Needed: 6,000 arms a year, two for each quadcopter, to hold the rear motors well behind the body. Each is gripped between flat plates with a 5 mm gap. Take the motor's axis as datum, x outward along the arm, y to its left.

- The grip starts at x -123, at the tips of the plates' lugs, which widen to 14 mm.
- M3 bolts cross the gap at (-131, 0) and (-153.2, -8.9).
- An M3 screw at (-166.3, 10.5) holds electronics and stays in place while the arm is drawn straight out for replacement.
- Nothing may reach further in than x -175.
- The motor is up to 35 mm across and has four M3 screws on a 16 or 19 mm circle, at 45° to the arm, and a 5 mm shaft end below.
- It pulls with 18 N. Knocks reach 100 N, up or down, and must leave no bend.
- Wires run along the arm, and the same piece must fit either side.

Length governs this arm. From motor to first bolt is 131 mm, so a 100 N knock brings 13.1 N m. The section there is 10.8 mm net by 5 mm, with a modulus of 45 mm³, and sees 291 MPa. 6061 alloy would stay bent, since it yields near 275 MPa; 7075-T6 yields near 500 MPa.

The free shank is 11 mm wide and gives about 13 N/mm at the motor, so full thrust lifts it 1.4 mm. That is soft, but more width costs mass along the whole length.

I route it from plate, because a laser's heat-affected edge would lie where bending stress is highest. Tumbling then rounds the edges for the wires, and anodising follows.

Its inner end splits into two prongs, one with a bolt hole and one with an open 3.4 mm slot that slides off the standing screw. The guard at the tip leans to the rear. Both faces are alike, so the arm can be turned over.

The part in CadQuery (millimetres):

```python
"""Rear arm."""

import math
import cadquery as cq

M3 = 3
M3_CLEAR = 3.2
ARM_T = 5
EDGE = 0.3  # half the radius at the corners of the root slot's mouth
STACK = 30.5  # flight controller standard: 30.5 x 30.5, M3
REAR_STACK = (STACK / 2, -STACK / 2)
REAR_POST = (10, -38)
REAR_MOTOR, REAR_SWEEP, REAR_FREE = (121, -144), -47, 123
SHANK_W = 11
LUG_W = 14
LUG_BEVEL = 3.5
LUG_BOLT_BACK = 8
WAIST_X = 15.5
WAIST_Y = 9.3
REAR_HIP_X = 20
REAR_HIP_Y = -13.7
ROOT_REAR_Y = -42.5
ROOT_SLOT_W, ROOT_SLOT_L = 3.4, 3.3  # an open slot lets each root slide past its stack screw
REAR_FORK = [(6, ROOT_REAR_Y, 3), (6, -34, 3), (14.5, -34, 5), (24.5, -44, 2), (28.5, -40.5, 2), (16, -27.5, 5), (15.5, -20.5, 2), (10, -17, 1.5)]
PAD_CORNERS = [(-13.5, SHANK_W / 2, 3), (-7.3, 11.2, 3), (14.8, 13, 6), (28.5, 2.8, 3), (24, -3.6, 5),
               (13.2, -2.3, 1.5), (11.7, -8.5, 4), (6.5, -12, 4), (-7.7, -11.5, 3), (-13.5, -SHANK_W / 2, 5)]
GUARD_EYE = [(15.3, 0.8, 1.3), (25.5, -0.4, 1.3), (16, 8, 1.3)]
MOTOR_BORE, MOTOR_CIRCLES = 6, (16, 19)  # motor base standard: four M3 on a circle of 16 or 19


def along(origin, angle, u, v=0):
    """The point u along a direction and v to its left."""
    c, s = math.cos(math.radians(angle)), math.sin(math.radians(angle))
    return origin[0] + u * c - v * s, origin[1] + u * s + v * c


def on_arm(motor, sweep, points):
    """Points or corners of the plan, measured from a motor's axis along its arm."""
    return [(*along((0, 0), -sweep, x - motor[0], y - motor[1]), *radius) for x, y, *radius in points]


def edge_at_x(motor, sweep, v, x):
    """Where the line v to the left of an arm's axis crosses x."""
    x0, y0 = along(motor, sweep, 0, v)
    return x, y0 + (x - x0) * math.tan(math.radians(sweep))


def edge_at_y(motor, sweep, v, y):
    """Where the line v to the left of an arm's axis crosses y."""
    x0, y0 = along(motor, sweep, 0, v)
    return x0 + (y - y0) / math.tan(math.radians(sweep)), y


def rounded(corners):
    """The closed outline through corners (x, y, radius)."""
    outline = cq.Workplane("XY")
    points = [cq.Vector(x, y, 0) for x, y, _ in corners]
    for i, (*_, r) in enumerate(corners):
        corner = points[i]
        before = (points[i - 1] - corner).normalized()
        after = (points[(i + 1) % len(points)] - corner).normalized()
        half = before.getAngle(after) / 2
        start = corner + before * (r / math.tan(half))
        middle = corner + (before + after).normalized() * (r / math.sin(half) - r)
        end = corner + after * (r / math.tan(half))
        outline = outline.lineTo(start.x, start.y) if i else outline.moveTo(start.x, start.y)
        outline = outline.threePointArc((middle.x, middle.y), (end.x, end.y))
    return outline.close()


def limb(free, guard):
    """Corners of an arm outside the clamp, from its front edge round to its rear edge; guard 1 leans forward, -1 back."""
    shoulder = [(-free - LUG_BEVEL, LUG_W / 2, 2), (-free - LUG_BEVEL + (LUG_W - SHANK_W) / 2, SHANK_W / 2, 2)]
    corners = shoulder + PAD_CORNERS + [(u, -v, r) for u, v, r in reversed(shoulder)]
    return [(u, guard * v, r) for u, v, r in corners][::guard]


def root_slot(stack, sweep):
    """Corners of the slot round a stack screw, from its rear flank to its front flank."""
    half = ROOT_SLOT_W / 2
    flank = [(half, half, M3 / 2), (-ROOT_SLOT_L, half, 2 * EDGE)]
    return [(*along(stack, sweep, u, v), r) for u, v, r in [(u, -v, r) for u, v, r in reversed(flank)] + flank]


REAR_LUG_BOLT = along(REAR_MOTOR, REAR_SWEEP, -REAR_FREE - LUG_BOLT_BACK)
REAR_HIP = [(REAR_HIP_X, REAR_HIP_Y, 2), (*edge_at_x(REAR_MOTOR, REAR_SWEEP, LUG_W / 2, REAR_HIP_X), 3)]
REAR_ROOT = (*edge_at_y(REAR_MOTOR, REAR_SWEEP, -LUG_W / 2, ROOT_REAR_Y), 3)


def arm(outline, bolts, guard):
    """Flat and alike on both faces: turned over, a starboard arm is the port one. Tumbling breaks its edges."""
    inner, outer = (d / 2 for d in MOTOR_CIRCLES)
    eye = rounded([(u, guard * v, r) for u, v, r in GUARD_EYE]).extrude(ARM_T)
    return (
        rounded(outline)
        .extrude(ARM_T)
        .moveTo(0, 0)
        .circle(MOTOR_BORE / 2)
        .cutThruAll()
        .polarArray((inner + outer) / 2, 45, 360, 4)
        .slot2D(outer - inner + M3_CLEAR, M3_CLEAR)
        .cutThruAll()
        .pushPoints(bolts)
        .circle(M3_CLEAR / 2)
        .cutThruAll()
        .cut(eye)
    )


heel = REAR_FORK + root_slot(REAR_STACK, REAR_SWEEP) + [(WAIST_X, -WAIST_Y, 0.8)]
root, bolts = (on_arm(REAR_MOTOR, REAR_SWEEP, points) for points in ([REAR_ROOT] + heel + REAR_HIP, [REAR_LUG_BOLT, REAR_POST]))

result = arm(limb(REAR_FREE, -1) + root, bolts, -1)
```
